Between a robot's shoulder and its elbow, 700 mm apart on parallel axes, this link carries everything beyond and a 28 mm cable bundle inside it. From the shoulder axis, with x towards the elbow and z towards the robot's body, it takes the shoulder shaft at z 0 (94 mm spigot 4 long, 40 bore, ten M12 threads and an 8 mm dowel on radius 36) and the elbow shaft at z 45 (57 mm spigot 3 long, 30 bore, eight M8 threads and an 8 mm dowel on radius 22); shoulder buffers reach out to z −1 and the elbow's dog to z 3. The drive gives 1,300 N m at peak, a stop at −62.5° from x, radii 87 to 135 and up to z 20, meets the buffers with 50 kN in a crash, and a 38 × 38 mm stop block at x 562 to 600, held by two M6 screws at y ±10, takes 20 kN at about z 12; 200 a year.

A closed box is stiff in bending and twist and hides the cables, so the link is a cored sand casting with 8 mm walls. It is 70 mm deep, from z −6 to −76, which keeps it clear of the buffers and the elbow's dog. A raised head brings the elbow face up to z 45.

The sides sweep in to a neck 96 mm high. The drive's 1,300 N m there gives under 30 MPa. A crash on the shoulder stop can bring at most 50 kN × 0.111 m = 5,550 N m, and about 100 MPa, which ductile iron bears.

The crash decides the material. The dog is 48 × 30 mm at its root, and 50 kN acting 15.5 mm above it gives about 108 MPa in bending. Ductile iron yields before it breaks, which grey iron does not.

Each shaft sits in a spigot bore, with its screws entering from inside the box. Openings in the far wall let the tools in, and a flat cover closes them. The stop block sits in a pocket 3 mm deep, whose walls take the thrust of the blow instead of its screws. But the blow lands 19.5 mm above the middle of those walls, so it also tips the block with 390 N m, and pulls the screw on the struck side with about 12 kN. An M6 screw of class 12.9 has a proof load of 19.5 kN and holds; one of class 8.8, with 11.7 kN, would not.

The part in build123d (millimetres):

```python
"""Lower arm."""

import math
from typing import NamedTuple
from build123d import *

LOWER_ARM = 700
RANGES = ((-180, 180), (-90, 150), (-245, 65), (-200, 200), (-115, 115), (-400, 400))
STOCK = 3  # on cast faces that are machined
DRAFT = 1.2
PRINT = 25  # length of a core print
LEAD_IN = 0.5
SLIP = 0.02
BACKLASH = {0.8: 0.06, 1: 0.06, 1.5: 0.07, 2.5: 0.1}  # of a mesh, by its module: it covers 0.05 of run-out from the quench, the scatter of the bores, and 20 K between gears and housing
PITCH = {3: 0.5, 4: 0.7, 5: 0.8, 6: 1, 8: 1.25, 10: 1.5, 12: 1.75, 16: 2}  # ISO 261 coarse
CLEARANCE = {3: 3.4, 4: 4.5, 5: 5.5, 6: 6.6, 8: 9, 10: 11, 12: 13.5, 16: 18}  # ISO 273 medium
CENTRE = [(0, 0)]


def polar(radius, angle):
    return radius * math.cos(math.radians(angle)), radius * math.sin(math.radians(angle))


def ring_of(count, radius, start=0):
    return [polar(radius, start + 360 * k / count) for k in range(count)]


def corners(half_x, half_y, about=(0, 0)):
    return [(about[0] + i * half_x, about[1] + j * half_y) for i, j in ((1, -1), (1, 1), (-1, 1), (-1, -1))]


def oblong(x0, x1, y0, y1, r):
    """The corner circles of a rectangle."""
    return [(x, y, r) for x, y in corners((x1 - x0) / 2 - r, (y1 - y0) / 2 - r, ((x0 + x1) / 2, (y0 + y1) / 2))]


def moved(spots, by):
    return [(x + by[0], y + by[1], *rest) for x, y, *rest in spots]


def angle_of(spot, seen_from=(0, 0)):
    return math.degrees(math.atan2(spot[1] - seen_from[1], spot[0] - seen_from[0]))


def included(a, b, opposite):
    """The angle between two sides of a triangle."""
    return math.degrees(math.acos((a * a + b * b - opposite * opposite) / (2 * a * b)))


def outline(circles, grow=0, z=0):
    """A band drawn anticlockwise round circles (x, y, r); a negative radius is a hollow."""
    rounds = [(Vector(x, y, z), r + grow) for x, y, r in circles]
    if len(rounds) == 1:
        return Wire.make_circle(rounds[0][1], Plane(rounds[0][0]))
    spans = list(zip(rounds, rounds[1:] + rounds[:1]))
    normals = [math.degrees(math.atan2((b - a).Y, (b - a).X) - math.acos((ra - rb) / (b - a).length)) for (a, ra), (b, rb) in spans]
    edges = []
    for k, ((a, ra), (b, rb)) in enumerate(spans):
        wrap = (normals[k] - normals[k - 1]) % 360 - 360 * (ra < 0)
        edges.append(Edge.make_three_point_arc(*(a + Vector(polar(ra, normals[k - 1] + wrap * t)) for t in (0, 0.5, 1))))
        edges.append(Edge.make_line(a + Vector(polar(ra, normals[k])), b + Vector(polar(rb, normals[k]))))
    return Wire(edges)


def area(circles, grow=0, z=0):
    return Face(outline(circles, grow, z))


def lean(height, draft=DRAFT):
    return abs(height) * math.tan(math.radians(draft))


def lofted(*sections, rounded=()):
    """A solid ruled through sections (circles, grow, z), with the edges at the heights in rounded (z, radius) blended."""
    solid = Solid.make_loft([outline(*section) for section in sections], ruled=True)
    for z, radius in rounded:
        solid = solid.fillet(radius, [e for e in solid.edges() if all(abs(v.Z - z) < 1e-4 for v in e.vertices())])
    return solid


def slab(circles, z0, z1, edge=0, grow=0, draft=DRAFT):
    """An outline drawn from z0 to z1 with draft, its far edge rounded."""
    return lofted((circles, grow, z0), (circles, grow - lean(z1 - z0, draft), z1), rounded=[(z1, edge)] * bool(edge))


def boss(at, radius, z0, z1, edge=0):
    return slab([(*at, radius)], z0, z1, edge)


def prism(circles, z0, z1, grow=0):
    return Solid.extrude(area(circles, grow, z0), (0, 0, z1 - z0))


class Cut(NamedTuple):
    """A machined feature. It starts in a plane, and the tool comes from that plane's front (out 1) or back (out -1)."""
    kind: str
    name: str
    plane: Plane
    out: int
    spots: list = ()
    d: float = 0
    depth: float = 0
    thread: float = 0
    pitch: float = 0
    shape: Face = None


def side(name, level):
    """The plane at a level along an axis, seen from one side. Spots in it are (x, y), (x, z) or (y, z)."""
    plane = {"X": Plane.YZ.offset(level), "Y": Plane.XZ.offset(-level), "Z": Plane.XY.offset(level)}[name[1]]
    return plane, (1 if name[0] == "+" else -1) * (-1 if name[1] == "Y" else 1)


def radial(angle, radius):
    """The upright plane at a radius from Z that faces outward at that angle; its spots are (along, z)."""
    return Plane(polar(radius, angle), x_dir=polar(1, angle + 90), z_dir=polar(1, angle)), 1


def faced(name, at):
    return Cut("face", name, *at)


def pocket(name, at, shape, cutter=20):
    return Cut("pocket", name, *at, d=cutter, shape=shape)


def milled(name, at, spots, d, depth):
    return Cut("round", name, *at, spots, d, depth)


def seat(name, at, spots, d, depth):
    """A fine bore with a lead-in."""
    return Cut("seat", name, *at, spots, d, depth)


def drilled(name, at, spots, d, depth):
    return Cut("drill", name, *at, spots, d, depth)


def reamed(name, at, spots, d, depth):
    return Cut("ream", name, *at, spots, d, depth)


def dowel_seat(name, at, spots, d, depth):
    """The hole that holds a dowel, from an undersize reamer; the dowel slips in the other piece."""
    return reamed(name, at, spots, d - SLIP, depth)


def zero_mark(at, spot):
    """A dimple. With an axis at its zero, those on its two links stand in line, and its turn count is set there."""
    return drilled("zero mark", at, [spot], 3, 2.5)


def tapped(name, at, spots, size, thread, pitch=None):
    pitch = pitch or PITCH[size]
    return Cut("tap", name, *at, spots, size, thread + 2 * pitch, thread, pitch)


def pilot(cut):
    """The stock drill that goes before a tap or reamer."""
    return math.ceil(round(cut.d - cut.pitch, 2) * 10) / 10 if cut.kind == "tap" else round(cut.d - 0.2, 1)


def machine(*cuts, reach=400):
    """Takes the features out of the part being built."""
    for cut in cuts:
        r, depth = cut.d / 2, cut.depth
        if cut.kind == "face":
            tools = [prism(oblong(-900, 900, -900, 900, 1), 0, cut.out * reach)]
        elif cut.kind == "pocket":
            tools = [Solid.extrude(cut.shape, (0, 0, cut.out * reach))]
        else:
            line = [(r, reach), (r, -depth)]
            if cut.kind == "seat":
                line = [(r + LEAD_IN, reach), (r + LEAD_IN, 0), (r, -LEAD_IN), (r, -depth)]
            elif cut.kind in ("tap", "ream"):
                full, end = (cut.thread, depth) if cut.kind == "tap" else (depth, depth + 1)
                line = [(r, reach), (r, -full), (pilot(cut) / 2, -full), (pilot(cut) / 2, -end)]
            section = Face(Wire.make_polygon([(x, 0, cut.out * z) for x, z in ((0, reach), *line, (0, line[-1][1]))]))
            tools = [Pos(*spot) * Solid.revolve(section, 360, Axis.Z) for spot in cut.spots]
        add([cut.plane * tool for tool in tools], mode=Mode.SUBTRACT)


class Gear(NamedTuple):
    """Involute spur teeth of 20 degrees, one of them on +X."""
    module: float
    teeth: float
    shift: float = 0
    backlash: float = 0.01

    @property
    def tip(self):
        return self.module * (self.teeth + 2 + 2 * self.shift)

    def flank(self, over=0):
        """(radius, half angle of the tooth) from the root to the tip."""
        pressure, pitch = math.radians(20), self.module * self.teeth / 2
        base, root, tip = pitch * math.cos(pressure), self.tip / 2 - 2.25 * self.module, self.tip / 2 + over
        involute = lambda a: math.tan(a) - a
        thick = self.module * (math.pi / 2 + 2 * self.shift * math.tan(pressure)) - self.backlash
        low = max(base, root)
        radii = [root] * (root < base - 0.05) + [low + (tip - low) * t for t in (0, 0.4, 1)]
        return [(r, math.degrees(thick / (2 * pitch) + involute(pressure) - involute(math.acos(min(base / r, 1))))) for r in radii]

    def gaps(self, z):
        """The tooth gaps, as a sketch at that height."""
        flank, edges = self.flank(over=0.05), []
        for k in range(self.teeth):
            rise, fall, following = ([polar(r, 360 * n / self.teeth + way * half) for r, half in flank] for n, way in ((k, -1), (k, 1), (k + 1, -1)))
            edges += [Edge.make_line(rise[-1], fall[-1]), Edge.make_line(fall[0], following[0])]
            for line in (rise, fall):
                edges += [Edge.make_three_point_arc(*line[-3:])] + [Edge.make_line(*line[:2])] * (len(line) == 4)
        return Pos(0, 0, z) * Face(Wire.make_circle(self.tip / 2 + 2), [Wire(edges)])


class Stage(NamedTuple):
    module: float
    pinion_teeth: int
    wheel_teeth: int
    shift: float = 0

    play = property(lambda s: BACKLASH[s.module])
    pinion = property(lambda s: Gear(s.module, s.pinion_teeth, s.shift, s.play / 2))
    wheel = property(lambda s: Gear(s.module, s.wheel_teeth, -s.shift, s.play / 2))
    centres = property(lambda s: s.module * (s.pinion_teeth + s.wheel_teeth) / 2)
    ratio = property(lambda s: s.wheel_teeth / s.pinion_teeth)


def shaft_spots(stages, radii, motor_angle, way=1):
    """Where the shafts of a train stand, from the slow end to the motor, each at its radius from the joint's axis."""
    angles = [motor_angle]
    for k in range(len(stages) - 1, 0, -1):
        angles.insert(0, angles[0] - way * included(radii[k], radii[k - 1], stages[k].centres))
    return [polar(r, a) for r, a in zip(radii, angles)]


BIG_STAGES = LAST, MIDDLE, FIRST = Stage(2.5, 15, 84, 0.45), Stage(1.5, 22, 102), Stage(1, 17, 101, 0.3)
BIG_RADII = (LAST.centres, 87.5, 110)  # pinion shaft, cluster and motor from the joint's axis
SHAFT_SPIGOT, SHAFT_PILOT, SHAFT_BORE = 4, 94, 40
*SHAFT_SCREWS, SHAFT_DOWEL = ring_of(11, 36, 360 / 11)


def shaft_socket_cuts(way, level, back, wall):
    """The seat for the end of a hollow shaft, with its dowel, and its screws from behind."""
    floor = level - SHAFT_SPIGOT
    return [
        faced("shaft face", side(way, level)),
        seat("shaft spigot", side(way, level), CENTRE, SHAFT_PILOT, SHAFT_SPIGOT),
        milled("cable way", side(way, floor), CENTRE, SHAFT_BORE, wall),
        drilled("shaft screws", side(way, floor), SHAFT_SCREWS, CLEARANCE[12], wall),
        dowel_seat("dowel", side(way, floor), [SHAFT_DOWEL], 8, 10),
        milled("screw face", side(back, level - wall), CENTRE, 98, 0)]


SHOULDER_SPOTS = shaft_spots(BIG_STAGES, BIG_RADII, -41.6)
ARM_DOG_REACH = (87, 135)
ARM_DOG_HALF = 15
ARM_DOG_HIGH = 20
ARM_DOG, ARM_DOG_ANGLE = oblong(*ARM_DOG_REACH, -ARM_DOG_HALF, ARM_DOG_HALF, 4), angle_of(SHOULDER_SPOTS[0]) + 90 - sum(RANGES[1]) / 2
ELBOW_SPIGOT, ELBOW_PILOT, ELBOW_BORE = 3, 57, 30
*ELBOW_SHAFT_SCREWS, ELBOW_SHAFT_DOWEL = ring_of(9, 22)
ARM_SWEEP, ARM_NECK = 3500, (540, 48)  # radius of the long edges; place and half height of the neck
ARM = [(0, 0, 88), (ARM_NECK[0], -ARM_NECK[1] - ARM_SWEEP, -ARM_SWEEP), (LOWER_ARM, 0, 51), (ARM_NECK[0], ARM_NECK[1] + ARM_SWEEP, -ARM_SWEEP)]
ARM_NEAR, ARM_PARTING, ARM_FAR, ARM_WALL, ARM_ROOT_WALL = -6, -40, -76, 8, 24
ARM_TIP, ARM_TIP_WALL = 45, 18
ARM_HEAD = [(660, 0, 56), (LOWER_ARM, 0, 61)]
ARM_HEAD_TOP = [(LOWER_ARM - 6, 0, 46), (LOWER_ARM, 0, 47)]
ARM_EAR = [(50, 0, 37), *ARM_DOG[:2]]  # it carries the dog of axis 2
ARM_OPENINGS = ((0, 54), (350, 26), (LOWER_ARM, 35))  # x and radius
ARM_COVER_SCREWS = [(-64, 0), (LOWER_ARM + 44, 0)] + [(x, way * y) for x, y in ((0, 64), (150, 46), (310, 33), (470, 30), (630, 32)) for way in (1, -1)]
ARM_CLIP_HOLES = [(252, 12), (252, 28)]  # for a clip of the user's hoses
ARM_STOP_X = (562, 600)
ARM_STOP_HALF = 19
ARM_STOP_SCREWS = [(581, -10), (581, 10)]
ARM_STOP_WALL = 15
ARM_STOP, ARM_STOP_SEAT = oblong(*ARM_STOP_X, -ARM_STOP_HALF, ARM_STOP_HALF, 5), ARM_NEAR - 3  # the walls of its pocket take the blow
ARM_EARTH, ARM_EARTH_FACE = (ARM_OPENINGS[1][0], 0), ARM_NEAR - ARM_WALL - 10  # a boss inside, behind the middle opening
ARM_CUTS = [
    faced("elbow face", side("+Z", ARM_TIP)),
    pocket("root face", side("+Z", 0), area([(0, 0, 76)])),
    *shaft_socket_cuts("+Z", 0, "-Z", ARM_ROOT_WALL)[1:],
    seat("elbow shaft spigot", side("+Z", ARM_TIP), [(LOWER_ARM, 0)], ELBOW_PILOT, ELBOW_SPIGOT),
    drilled("cable way", side("+Z", ARM_TIP - ELBOW_SPIGOT), [(LOWER_ARM, 0)], ELBOW_BORE, ARM_TIP_WALL),
    drilled("elbow shaft screws", side("+Z", ARM_TIP - ELBOW_SPIGOT), moved(ELBOW_SHAFT_SCREWS, (LOWER_ARM, 0)), CLEARANCE[8], ARM_TIP_WALL),
    dowel_seat("elbow dowel", side("+Z", ARM_TIP - ELBOW_SPIGOT), moved([ELBOW_SHAFT_DOWEL], (LOWER_ARM, 0)), 8, 10),
    pocket("stop seat", side("+Z", ARM_STOP_SEAT), area(ARM_STOP, 0.1), 10),
    drilled("stop screws", side("+Z", ARM_STOP_SEAT), ARM_STOP_SCREWS, CLEARANCE[6], ARM_STOP_WALL + 1),
    drilled("way for the key", side("-Z", ARM_FAR), ARM_STOP_SCREWS, 12, ARM_WALL + 1),
    tapped("earth screw", side("-Z", ARM_EARTH_FACE), [ARM_EARTH], 6, 10),
    tapped("hose clip", side("+Z", ARM_NEAR), ARM_CLIP_HOLES, 4, 4.5),
    zero_mark(radial(90, 88), (0, -18)), zero_mark(side("+X", LOWER_ARM + 49), (0, 38)),
    faced("cover face", side("-Z", ARM_FAR)),
    milled("elbow screw face", side("-Z", ARM_TIP - ARM_TIP_WALL), [(LOWER_ARM, 0)], 60, 0),
    tapped("cover screws", side("-Z", ARM_FAR), ARM_COVER_SCREWS, 5, 10)]


def arm_body():
    with BuildPart() as part:
        add(lofted((ARM, -0.8, ARM_FAR - STOCK), (ARM, 0, ARM_PARTING), (ARM, -0.8, ARM_NEAR), rounded=[(ARM_NEAR, 9), (ARM_FAR - STOCK, 9)]))
        add(lofted((ARM_HEAD, -0.8, ARM_FAR - STOCK + 1), (ARM_HEAD, 0, ARM_PARTING), (ARM_HEAD, -1, ARM_NEAR + 4), (ARM_HEAD_TOP, 0, ARM_TIP + STOCK), rounded=[(ARM_FAR - STOCK + 1, 8), (ARM_NEAR + 4, 20)]))
        add(boss((0, 0), 72, ARM_NEAR - 1, STOCK, 2))
        with Locations(Rot(0, 0, ARM_DOG_ANGLE)):
            add([slab(ARM_EAR, ARM_PARTING, ARM_NEAR, grow=lean(ARM_NEAR - ARM_PARTING) + 1), slab(ARM_DOG, ARM_NEAR, ARM_DOG_HIGH, 2)])
    return part.part


def arm_room():
    with BuildPart() as part:
        add(lofted((ARM, -ARM_WALL - 0.8, ARM_FAR + ARM_WALL), (ARM, -ARM_WALL, ARM_PARTING), (ARM, -ARM_WALL - 0.8, ARM_NEAR - ARM_WALL), rounded=[(ARM_NEAR - ARM_WALL, 5), (ARM_FAR + ARM_WALL, 5)]))
        add(boss((0, 0), 62, 0, -ARM_ROOT_WALL - STOCK, 4), mode=Mode.SUBTRACT)
        add([slab([(*spot, 10) for spot in ARM_STOP_SCREWS], ARM_NEAR, ARM_STOP_SEAT - ARM_STOP_WALL, 3), boss(ARM_EARTH, 10, ARM_NEAR, ARM_EARTH_FACE, 2)], mode=Mode.SUBTRACT)
        add(boss((LOWER_ARM, 0), 36, ARM_PARTING, ARM_TIP - ARM_TIP_WALL - STOCK, 4))
        add([boss((x, 0), r + 1, ARM_PARTING - 10, ARM_FAR - STOCK - PRINT) for x, r in ARM_OPENINGS])
    return part.part


body = arm_body()
room = arm_room()
cuts = ARM_CUTS

with BuildPart() as part:
    add(body)
    if room:
        add(room, mode=Mode.SUBTRACT)
    machine(*cuts)

result = part.part
```
